- Limits how far a sprung brush segment can yield, and seats its spring.
- The segment swings on a shaft. An M6 stem stands on it, 171 mm from the shaft, and passes through a slot 14 × 8 mm in a fixed plate. The slot's length points toward the shaft.
- Datum: the spring's lower seat. At rest the plate's underside is 44 mm above it.
- The spring round the stem is 17 mm outside and 13.8 inside.
- The segment must stop after rising 3°.
- Load: about 60 N on each stem, with light blows.
- A lock nut on the stem holds the part from below.
- 160 a year.

A tube inside the spring does both jobs. It is turned from S235 with a 19 × 1.6 mm flange as the spring's seat. The 7 mm bore clears the M6 stem. The outside is 12 mm, which leaves 0.9 mm to the spring all round and is too wide for the 8 mm slot, so the end lands on the plate.

The flange is wider than the spring, which can shift on it. The middle of the wire runs 7.7 mm from the axis, and with 0.9 mm of play it can stand 8.6 mm out on one side. A 16 mm flange would end at 8, and the wire could slip down past its edge. At 19 mm across, the flange covers the spring wherever it stands, which takes 17 + 2 × 0.9 = 18.8 mm.

The length sets the stop. The stem tilts as it rises, so the sleeve's outer side touches first. Its outermost point, 171 + 6 = 177 mm from the shaft, rises 177 × sin 3° = 9.3 mm in 3°, and 44 − 9.3 = 34.7 mm is the length above the flange. That point comes under the slot, though, and the rim lands on the slot's edges beside it, about 175.5 mm out. There the rise is 9.2 mm, so the segment goes some 0.03° past its 3°, which does no harm.

With 75 mm² of section, 60 N is under 1 MPa. Tumbling takes off the edges that could catch the spring, and zinc keeps rust away.

The model, in OpenSCAD:

```openscad
// Stem sleeve. A stem's spring sits on its flange at z = 0; the sleeve stands inside the spring and ends the segment's give.

$fn = 96;

SEGMENT_GIVE = 3;
STEM = [-171, -35];
STEM_SEAT = 27;
STEM_SLEEVE = [12, 7];
STEM_FLANGE = [19, 1.6];  // covers the spring with all its play to one side
PLATE_AT = [-176, 39];
PLATE_T = 6;

STEM_SPRING_L = PLATE_AT[1] - PLATE_T / 2 - STEM[1] - STEM_SEAT;
STEM_SLEEVE_L = round(10 * (STEM_SPRING_L - (STEM_SLEEVE[0] / 2 - STEM[0]) * sin(SEGMENT_GIVE))) / 10;

d = STEM_SLEEVE[0];
inside = STEM_SLEEVE[1];
flange = STEM_FLANGE[0];
t = STEM_FLANGE[1];

// The section of a turned piece, from [diameter, z].
module half_section(points) {
    polygon([for (p = points) [p[0] / 2, p[1]]]);
}

module turned(points) {
    rotate_extrude() half_section(points);
}

turned([
    [inside, -t], [flange, -t], [flange, 0],
    [d, 0], [d, STEM_SLEEVE_L], [inside, STEM_SLEEVE_L]
]);
```
